Please draw a fender for the front of our wall climber. The chassis is a 4 mm bonded plate whose cut front edge is 195 mm wide and open to knocks, at up to 0.065 m/s.

The fender lies on the plate's outer face, the one away from the concrete. Eight M2 castor screws pass through there and can hold it: x ±57 and ±79 mm from the centre line, 5 and 21 mm behind the front edge. Two 6 mm eyes for the fall line, at x ±26 and 11 mm behind the edge, must stay open. You have 50 mm ahead of the edge. It works outdoors and gets damp. Five a year, and every gram counts.

The eight castor screws are there already, so the fender needs no fasteners of its own. Its flat foot reaches 24 mm back from the edge, just past the rear row of screws, and is 195 mm wide. It has 2.2 mm holes for the screws and repeats the two 6 mm eyes.

Ahead of the edge the sheet is rolled through 30° at a radius of 60 mm, away from the concrete. It ends 30 mm ahead and 8 mm higher, so an obstacle that stands higher than the plate's outer face meets the lip before the bonded edge. One that only reaches the edge still passes under the lip and hits it. The front is as wide as the foot, with its corners rounded, so the lip spans the plate's whole front edge. A lip 176 mm wide would still take all eight screws and save 1.4 g, but at each end it would leave 9.5 mm of the edge open to a narrow obstacle.

It is cut by laser from 0.5 mm aluminium 5052-H32, rolled and painted. A hard knock will dent it, but it is quickly replaced. A fall line that leaves the eyes on the outer face and pulls forward bears on the lip's 0.5 mm front edge, which can cut it. So can the rims of the lip's two eyes, round which the line bends more sharply. So all these edges are deburred before they are painted, and the front one is then covered over its whole width with glued-on rubber edging, 6 mm deep and 2.5 mm thick, which adds about 3 g. Before the robot climbs, the line is sleeved with hose, at most 5 mm thick, where it passes through the 6 mm eyes.

CAD program (build123d, mm):

```python
"""Nose lip. A fender under the castors' screws, rolled away from the concrete; its right half mirrors the left.

The plate's front edge is y = 395 and its outer face z = 0; +z points away from the concrete.
"""

import math
from build123d import *

CLEAR = {1.6: 1.8, 2: 2.2, 2.2: 2.4, 2.5: 2.7, 3: 3.4}  # clearance holes
PLATE_L = 395
SKIN_T = 0.5
EYE_D, EYES = 6, [(x, PLATE_L - 11) for x in (-26, 26)]  # a fall line is tied through both
LIP_W, LIP_FOOT, LIP_R, LIP_ANGLE = 195, 24, 60, 30  # the rolled lip on the nose, as wide as the plate's front edge
CASTOR_X = 68
CASTOR_Y = PLATE_L - 13
CASTOR_HOLES = [(x, y) for x in (-11, 11) for y in (-8, 8)]
BASE = (Align.CENTER, Align.CENTER, Align.MIN)
CUT = Mode.SUBTRACT


def rod(d, z0, z1, at=((0, 0),), mode=Mode.ADD):
    """Cylinders along z."""
    with Locations(*[(x, y, z0) for x, y in at]):
        Cylinder(d / 2, z1 - z0, align=BASE, mode=mode)


def hole(d, z0, z1, at=((0, 0),)):
    rod(d, z0, z1, at, CUT)


def block(xs, ys, zs, mode=Mode.ADD):
    with Locations((sum(xs) / 2, sum(ys) / 2, sum(zs) / 2)):
        Box(abs(xs[1] - xs[0]), abs(ys[1] - ys[0]), abs(zs[1] - zs[0]), mode=mode)


def both(size):
    return -size / 2, size / 2


CASTOR_SCREWS = [(s * CASTOR_X + x, CASTOR_Y + y) for s in (1, -1) for x, y in CASTOR_HOLES]


def lip_outline(reach):
    """From its foot on the nose to so far ahead of it."""
    side = [(LIP_W / 2, PLATE_L - LIP_FOOT), (LIP_W / 2, PLATE_L + reach)]
    with BuildSketch() as outline:
        Polygon(*side, *[(-x, y) for x, y in reversed(side)], align=None)
        fillet(outline.vertices(), 1)
    return outline.sketch


with BuildPart() as lip:
    block(both(LIP_W + 2), (PLATE_L - LIP_FOOT, PLATE_L), (0, SKIN_T))  # the outline trims its sides
    revolve(lip.faces().sort_by(Axis.Y)[-1], Axis((0, PLATE_L, LIP_R + SKIN_T), (1, 0, 0)), LIP_ANGLE)
    extrude(lip_outline((LIP_R + SKIN_T) * math.sin(math.radians(LIP_ANGLE))), LIP_R, dir=(0, 0, 1), mode=Mode.INTERSECT)
    hole(CLEAR[2], 0, SKIN_T, CASTOR_SCREWS)
    hole(EYE_D, 0, SKIN_T, EYES)  # deburred, as is the front edge, which then gets rubber edging

result = lip.part
```
